Pump brackets, a flow meter and a level switch must be fixed to the outside of a drone's rotomoulded HDPE tank, whose wall is only 3 mm thick and can't hold a thread. Nine fixing points per tank make 4,500 a year. Brackets and meter come with M6 x 16 screws and plates 3 or 4 mm thick; a pump with its bracket weighs about 0.5 kg and hangs on three points. The level switch has an M6 thread 20 mm long, and its tip, 26 mm below its shoulder, has to stand at least 5 mm into the liquid through a hole in the wall. Crop chemicals wet everything.

To weld to the tank the boss must be HDPE too, and a round one can be spun against the wall until it melts in, with no glue and no hole at the fixing screws. So it is a plain turned cylinder, 22 mm across, which spreads the pull over about 350 mm² of wall.

The level switch limits its length: 26 mm less 3 of wall, 5 in the liquid and 1 for a washer under its shoulder leaves 17 at most. At 16 mm the tip stands 6 mm in, and an M6 x 16 screw still finds 12 to 13 mm of thread, twice its diameter, which soft HDPE needs.

The M6 thread goes right through, so the same boss serves switch and screws. At the switch it therefore opens into the tank, and a parallel thread alone would weep. So the switch is fitted with a flat FKM washer, 6 x 16 x 1 mm, which its shoulder presses onto the flat end of the boss. A 0.5 mm chamfer marks the outer end. It is cut from rod, drilled and tapped.

The model, in CadQuery:

```python
"""Tank boss. Spin-welded to the tank's wall, for the flow meter, the level switch and the pumps' brackets; those of the pumps in one jig with the pipe on the tank's outlet that the pumps plug into. z runs from the outer end to the wall."""

import cadquery as cq

BOSS_D = 22
BOSS_L = 16
BOSS_TAP = 6  # at the level switch it opens into the tank; a flat washer on the outer end seals it

result = (
    cq.Workplane("XY")
    .circle(BOSS_D / 2)
    .extrude(BOSS_L)
    .faces("<Z")
    .edges()
    .chamfer(0.5)
    .faces(">Z")
    .workplane()
    .hole(BOSS_TAP)
)
```
